Fixed housing of a hollow-shaft joint motor. Heights start at the mounting face; plugs face -y.

- Host: four M3 on a 53 mm circle, at 45° to the plugs; may reach 60 °C. Users' screws may be too long.
- Bearings, 32 x 4: at 15–19 and 25–29, coaxial.
- Stator: 36 bore, at 17–28.9; round key, 2.9 across, centred 18.7 out on +y. Gives 1.2 N·m and 10.5 W.
- Steel shield under it: rests at 14; bore 37.6, flat 18.25 out on +y.
- Turning: nut, 33 across, 9.9–14.4; outer ring, 57 bore, from 14 up.
- Read head: top at 9; M2 on a 41 circle and 2.5 dowels on 49.2, at ±15° from +x.
- Driver board: top at 5.6; M2 at radius/angle 24.8/90°, 20.5/225°, 24.8/300°.
- Cover: inner face at 1.7; M2 on a 48 circle, at 30°, 150°, 210°, 330°.
- Plugs: x -11.1 to 9.1, up to 10.7.
- Motor plug, 13.2 x 1.8, passes at x -22.
- 1,500 a year.

Heat decides the material. 6061-T6 takes the stator's 10.5 W down a central tube and across a 2 mm floor for about 5 K. At 1,500 a year I turn it from bar and mill the pocket.

The tube is 35.95 mm outside, which leaves 0.05 for the stator's bond. Both bearing seats are 31.98, a press fit, and are cut in one chucking so that they share an axis. At 70 °C the aluminium has outgrown the steel rings by 0.019, which can use up the whole press, so a heat-resistant retaining compound holds the rings as well. A 30.6 mm shoulder between them stops both bearings. A 37.5 mm step at the tube's foot, with a flat on +y, centres and clocks the shield.

The floor's raised middle is 56 mm across and ends level with the turning ring's lower edge, so chips that fly in level meet a step.

Bosses of different heights in the pocket carry cover, driver board and read head. The M3 holes are 7 mm deep and blind, so a long screw stops in metal. The motor plug passes through an 18 x 4 slot with chamfered edges. The plug window runs out through the rim.

CAD program (build123d, mm):

```python
"""Base."""

import math
from functools import cache
from build123d import *

BODY_D = 60
BASE_H = 13.5
EDGE = 0.3  # outer edges and lead-ins
GAP_EDGE = 0.5  # both sides of the running gap
SEAM_EDGE = 0.2
HOLE_EDGE = 0.15  # mouths of tapped holes
WINDOW_W, WINDOW_H, WINDOW_R = 23.5, 11, 2  # passes the mating XT30U-F, 5.2 high
WINDOW_BACK, WINDOW_CORNER = 23, 3
BEARING_D = 32
BEARING_W = 4
LOWER_BEARING_Z, UPPER_BEARING_Z = 15, 25
SEAT_D = BEARING_D - 0.02  # N6: 0.005 to 0.028 tight at 20 C; warming to 70 C takes 0.019 of that, so the rings are bonded too
SEAT_SHOULDER_D = 30.6
CORE_BORE = 36
KEY_D = 3
KEY_AT = 18.7
KEY_ANGLE = 90
GLUE_PLAY = 0.05  # on the diameter of the stator's and the magnets' seats
NUT_D = 33
POCKET_D, POCKET_H, POCKET_R = 56, 12, 2.2
FLOOR_D, FLOOR_Z = 56, 14
TUBE_D, TUBE_Z = CORE_BORE - GLUE_PLAY, 29
STEP_D, STEP_Z, STEP_FLAT = 37.5, 16.5, 18.2  # at the tube's foot: it centres the stator shield, and its flat on +y clocks it
NUT_ROOM_D = NUT_D + 1
MOUNT_PCD, MOUNT_ANGLES, MOUNT_BOSS_D = 53, (45, 135, 225, 315), 6
COVER_PCD, COVER_ANGLES = 48, (30, 150, 210, 330)
POSTS = ((49.6, 90), (41, 225), (49.6, 300))  # for the driver board: circle and angle
BOSS_D = 5
M3_HOLE = (3, 0.5, 5.5, 7)  # thread, pitch, tapped depth, drilled depth
M2_HOLE = (2, 0.4, 4.5, 5.7)
M2_THROUGH = (2, 0.4, 5.9, 6.6)
LEAD_SLOT, LEAD_SLOT_X = (4, 18), -22  # in the floor; the motor plug passes through it
COVER_T = 1.5
COVER_Z = 0.2
BOARD_Z = 4
BOARD_T = 1.6
BOARD_TOP = BOARD_Z + BOARD_T
HEAD_TOP = 9
HEAD_T = 0.8
HEAD_PCD, HEAD_ANGLES = 41, (-15, 15)
DOWEL_PCD = 49.2
DOWEL_D = 2.5
DOWEL_L = 4
DOWEL_SEAT_D, DOWEL_DEPTH = DOWEL_D - 0.02, DOWEL_L - HEAD_T  # reamed blind; the m6 pin is 0.012 to 0.028 tight and stops on the seat's end
DOWEL_DRILL_D, DOWEL_DRILLED = 2.3, DOWEL_DEPTH + 0.6  # flat-bottomed, and closed toward the winding
UP = (Align.CENTER, Align.CENTER, Align.MIN)
DOWN = (Align.CENTER, Align.CENTER, Align.MAX)
BEHIND = (Align.CENTER, Align.MIN, Align.MIN)
FROM_BELOW = Rot(180, 0, 0)


def polar(r, angle):
    return r * math.cos(math.radians(angle)), r * math.sin(math.radians(angle))


def on_circle(d, angles):
    return [polar(d / 2, a) for a in angles]


MOUNT_HOLES = on_circle(MOUNT_PCD, MOUNT_ANGLES)
COVER_HOLES = on_circle(COVER_PCD, COVER_ANGLES)
BOARD_HOLES = [polar(pcd / 2, a) for pcd, a in POSTS]
HEAD_HOLES = on_circle(HEAD_PCD, HEAD_ANGLES)
DOWEL_HOLES = on_circle(DOWEL_PCD, HEAD_ANGLES)
MOUNT_BOSSES = tuple((MOUNT_PCD, a, MOUNT_BOSS_D) for a in MOUNT_ANGLES)
COVER_BOSSES = tuple((COVER_PCD, a, BOSS_D) for a in COVER_ANGLES)
BOARD_POSTS = tuple((pcd, a, BOSS_D) for pcd, a in POSTS)
HEAD_PADS = tuple((HEAD_PCD, a, BOSS_D) for a in HEAD_ANGLES)
POCKET_STEPS = [
    (0, COVER_Z + COVER_T, MOUNT_BOSSES),
    (COVER_Z + COVER_T, BOARD_TOP, MOUNT_BOSSES + COVER_BOSSES),
    (BOARD_TOP, HEAD_TOP, MOUNT_BOSSES + COVER_BOSSES + BOARD_POSTS),
    (HEAD_TOP, POCKET_H, MOUNT_BOSSES + COVER_BOSSES + BOARD_POSTS + HEAD_PADS),
]
TAPPED_HOLES = [(places, face, hole) for places, (face, _, _), hole in zip(
    (MOUNT_HOLES, COVER_HOLES, BOARD_HOLES, HEAD_HOLES), POCKET_STEPS, (M3_HOLE, M2_HOLE, M2_HOLE, M2_THROUGH))]


def half_section(*corners):
    """The sketch of a turned piece, from corners (diameter, z) or (diameter, z, chamfer)."""
    with BuildSketch() as sketch:
        Polygon(*[(c[0] / 2, c[1]) for c in corners], align=None)
        for d, z, size in (c for c in corners if len(c) == 3):
            chamfer(sketch.vertices().sort_by_distance((d / 2, z, 0))[0], size)
    return Plane.XZ * sketch.sketch


@cache
def pocket_outline(bosses, play=0, corner=POCKET_R):
    """The base's pocket round these bosses, less a play."""
    with BuildSketch() as sketch:
        Circle(POCKET_D / 2)
        for pcd, angle, d in bosses:
            with Locations(Rot(0, 0, angle)):
                SlotCenterPoint((BODY_D / 2, 0), (pcd / 2, 0), d, mode=Mode.SUBTRACT)
        offset(amount=-corner)
        offset(amount=corner - play)
    return sketch.sketch


with BuildPart() as base:
    revolve(half_section(
        (NUT_ROOM_D, 0), (BODY_D, 0, EDGE), (BODY_D, BASE_H, GAP_EDGE), (FLOOR_D, BASE_H), (FLOOR_D, FLOOR_Z, SEAM_EDGE),
        (STEP_D, FLOOR_Z), (STEP_D, STEP_Z, EDGE), (TUBE_D, STEP_Z),
        (TUBE_D, TUBE_Z, EDGE), (SEAT_D, TUBE_Z, EDGE), (SEAT_D, UPPER_BEARING_Z), (SEAT_SHOULDER_D, UPPER_BEARING_Z),
        (SEAT_SHOULDER_D, LOWER_BEARING_Z + BEARING_W), (SEAT_D, LOWER_BEARING_Z + BEARING_W),
        (SEAT_D, LOWER_BEARING_Z, EDGE), (NUT_ROOM_D, LOWER_BEARING_Z)), Axis.Z)
    for _, top, bosses in POCKET_STEPS:
        extrude(pocket_outline(bosses), top, dir=(0, 0, 1), mode=Mode.SUBTRACT)
    chamfer(base.faces().sort_by(Axis.Z)[0].inner_wires()[0].edges(), EDGE)  # lead-in for board and cover
    with BuildPart(mode=Mode.SUBTRACT) as window:
        with BuildSketch(), Locations((0, -WINDOW_BACK)):
            RectangleRounded(WINDOW_W, BODY_D / 4, WINDOW_CORNER, align=(Align.CENTER, Align.MAX))
        extrude(amount=WINDOW_H)
        fillet(window.edges().group_by(Axis.Z)[-1], WINDOW_R)
    with BuildSketch(Plane.XY.offset(POCKET_H)), Locations((LEAD_SLOT_X, 0)):
        SlotOverall(LEAD_SLOT[1], LEAD_SLOT[0], rotation=90)
    extrude(amount=FLOOR_Z - POCKET_H, mode=Mode.SUBTRACT)
    chamfer(base.edges(Select.LAST).filter_by(Plane.XY), EDGE)
    with Locations((*polar(KEY_AT, KEY_ANGLE), STEP_Z)):
        Cylinder(KEY_D / 2, TUBE_Z - STEP_Z, align=UP, mode=Mode.SUBTRACT)
    with Locations((0, STEP_FLAT, FLOOR_Z)):
        Box(STEP_D, STEP_D, STEP_Z - FLOOR_Z, align=BEHIND, mode=Mode.SUBTRACT)
    for places, face, (thread, pitch, tapped, drilled) in TAPPED_HOLES:
        with Locations([Pos(x, y, face) * FROM_BELOW for x, y in places]):
            CounterSinkHole(thread / 2, thread / 2 + HOLE_EDGE, tapped, counter_sink_angle=90)
            Cylinder((thread - pitch) / 2, drilled, align=DOWN, mode=Mode.SUBTRACT)
    with Locations([Pos(x, y, HEAD_TOP) * FROM_BELOW for x, y in DOWEL_HOLES]):
        CounterSinkHole(DOWEL_SEAT_D / 2, DOWEL_SEAT_D / 2 + HOLE_EDGE, DOWEL_DEPTH, counter_sink_angle=90)
        Cylinder(DOWEL_DRILL_D / 2, DOWEL_DRILLED, align=DOWN, mode=Mode.SUBTRACT)

result = base.part
```
